Air and dirt pass from a robot cleaner's floating brush head into its removable bin. The joint between them leaks unless something flexible closes it, and that is this part.

Take the head's pivot axis as datum. The duct ends on a cylinder of 93 mm radius about that axis, and the bin's face lies on one of 96 mm. Below the axis the bin's face runs almost straight down instead, to the bin's foot 7 mm lower. The duct's mouth is 112 mm wide inside, with its ceiling 24.5 mm above the axis and side walls 2.2 mm thick. Its sides run down to 6.7 mm below the axis. Below, the mouth is open to the floor and needs no seal.

The head swings 6 degrees up and 3 down while running. Pressure in the duct is about 400 Pa below the room's. The bin arrives head-on and is removed daily. Dust and hair pass all the time. 60,000 a year.

Above the axis the gap is 3 mm in every position, because both faces share the pivot as their centre. So there the seal only has to slide, not follow a changing gap. A thin rubber lip does that with little drag on the floating head.

It runs up both sides of the mouth and across the top, and stays open below. Each side of it ends 4.5 mm below the axis, 2.2 mm short of the duct's own end: with the head fully down, the lip clears the scraper on the bin's floor by 0.4 mm, and carried on to the duct's end it would run into it. That leaves a hole of 2.2 by 3 mm at each side, right beside the open underside, and I accept the small leak. Its foot is about 2.5 mm wide and covers the duct wall's end. From there a lip about 0.9 mm thick leans outward at some 42 degrees and overlaps the bin's face by 0.25 mm. Below the axis the overlap shrinks, as the gap widens to 3.3 mm at the bin's foot. With the head fully down, the lip misses the last millimetre of the face there by up to 0.1 mm.

The lean matters. Room air presses on the back of the lip and pushes it against the bin, so suction tightens the joint. Leaning inward, it would be drawn off.

The foot is curved like the duct's end. I have it pressed and cured with the lip up, and the mould parts along that curve.

The model, in CadQuery:

```python
"""Head seal. A thin lip up both sides of the duct and over its top, drawn 0.25 into the bin's face.

x points rearward to the bin, z up from the floor. The head's pivot axis runs along y, at x = -41 and z = 17."""

from math import asin, cos, degrees, radians, sin
import cadquery as cq

HEAD_PIVOT = (-41, 17)
DUCT_R, SNOUT_R = 93, 96  # the duct's end and the bin's face are curved about the head's pivot, so the seal stays on
MOUTH_Y = 56
LINTEL_Z = 41.5


def both_sides(half):
    """Corners on the right, then their mirror images on the left."""
    return [*half, *((c[0], -c[1]) for c in reversed(half))]


SEAL_BACK, SEAL_FACE, SEAL_FOOT_Z = ((2, -0.55), (6, 3.85)), ((0, -0.6), (0.1, 0.6), (2.3, 1.2), (4.8, 3.9)), 12.5

(x, z), lintel = HEAD_PIVOT, asin((LINTEL_Z - HEAD_PIVOT[1]) / DUCT_R)
start = degrees(asin((SEAL_FOOT_Z - z) / DUCT_R))


def inside(edge, lead):
    a = radians(start - lead)
    foot = cq.Plane(origin=(x, 0, z), xDir=(cos(a), 0, sin(a)), normal=(-sin(a), 0, cos(a)))
    sides = (
        cq.Workplane(foot)
        .polyline(both_sides([(DUCT_R + r, MOUTH_Y + u) for u, r in edge]))
        .close()
        .revolve(30, (0, 0, 0), (0, -1, 0))
    )
    top = [(x + (DUCT_R + r) * cos(lintel + u / DUCT_R), z + (DUCT_R + r) * sin(lintel + u / DUCT_R)) for u, r in edge]
    below_top = (
        cq.Workplane("XZ")
        .polyline([(40, top[0][1]), *top, (60, top[-1][1]), (60, 0), (40, 0)])
        .close()
        .extrude(70, both=True)
    )
    return sides.intersect(below_top)


gap = (
    cq.Workplane(cq.Plane(origin=(x, 0, z), xDir=(-1, 0, 0), normal=(0, 1, 0)))
    .circle(SNOUT_R + 0.25)
    .circle(DUCT_R)
    .extrude(70, both=True)
)

result = inside(SEAL_BACK, 0).intersect(gap).cut(inside(SEAL_FACE, 1))
```
